Two identical spools steer a hydraulic pump's stroke, one for the pressure limit and one for the load signal, each in a honed 6 mm iron bore with 4 mm cross ports, in mineral oil at 250 bar with peaks of 315 bar. Counted from the plug on which the spool rests, the first bore has outlet oil at 12 mm, the controlled port at 20 mm, a link at 30 mm, the tank at 39 mm and its end at 47 mm; the second has outlet oil at 7.5 mm, the controlled port at 20 mm, the tank at 29 mm and its end at 46 mm. Outlet pressure must act on the plug end against a loose spring seat with a 90° hollow cone, whose apex lies at 52 mm, and over 2 mm of lift the controlled port changes from the neighbour behind it to outlet oil; that makes 12,000 a year.

One piece can serve both bores because the controlled port is at 20 mm in each. The land that meters there runs from 17 to 21 mm, as wide as the port. At rest the port is 1 mm open to the groove behind, at 1 mm of lift it is closed, and at 2 mm it is 1 mm open to outlet oil.

The first groove, from 4.5 to 17 mm, meets the outlet port in both bores. From it a 1 mm cross hole and a 1.5 mm hole along the axis bring the pressure to the plug end. It pushes there with 28.3 mm² × 25 MPa = 707 N. The two 4 mm necks past the metering land carry that at 56 MPa.

The other end is a 90° point. It centres itself in the spring seat. The two cones match, so the seat cannot swivel, and a crooked spring still presses the spool lightly against its bore: 707 N acting 1 mm off centre make 0.7 N m, or 16 N at each end of a 43 mm guide. At a friction of 0.1 that holds the spool back by about 3 N, under 1% of the spring's force.

Only close fit seals it, with 0.015 mm of play. I turn it from 16MnCr5, case-harden it against wear and grind it to size.

The part in CadQuery (millimetres):

```python
"""Spool. Outlet pressure reaches the end at z = 0 through the first groove; the second land meters."""

import cadquery as cq

SPOOL_D = 6
SPOOL_PLAY = 0.015
SPOOL_NECK = 4
SPOOL_L = 52
SPOOL_GROOVES, SPOOL_HOLE, SPOOL_CROSS = [(4.5, 17), (21, 32.5), (35.5, 41)], 1.5, 9

SPOOL_R = (SPOOL_D - SPOOL_PLAY) / 2


def ring(bore, outside, length):
    return cq.Workplane("XY").circle(outside / 2).circle(bore / 2).extrude(length)


spool = (
    cq.Workplane("XZ")
    .polyline([
        (0, 0),
        (SPOOL_R - 0.5, 0),
        (SPOOL_R, 0.5),
        (SPOOL_R, SPOOL_L - SPOOL_R),
        (0.7, SPOOL_L - 0.7),
        (0, SPOOL_L - 0.7),
    ])
    .close()
    .revolve(360, (0, 0, 0), (0, 1, 0))
)
for start, end in SPOOL_GROOVES:
    spool = spool.cut(ring(SPOOL_NECK, SPOOL_D + 1, end - start).translate((0, 0, start)))
spool = spool.cut(cq.Workplane("XY").circle(SPOOL_HOLE / 2).extrude(SPOOL_CROSS + 1))
spool = spool.cut(
    cq.Workplane("YZ", origin=(0, 0, SPOOL_CROSS)).circle(0.5).extrude(SPOOL_D / 2, both=True)
)

result = spool
```
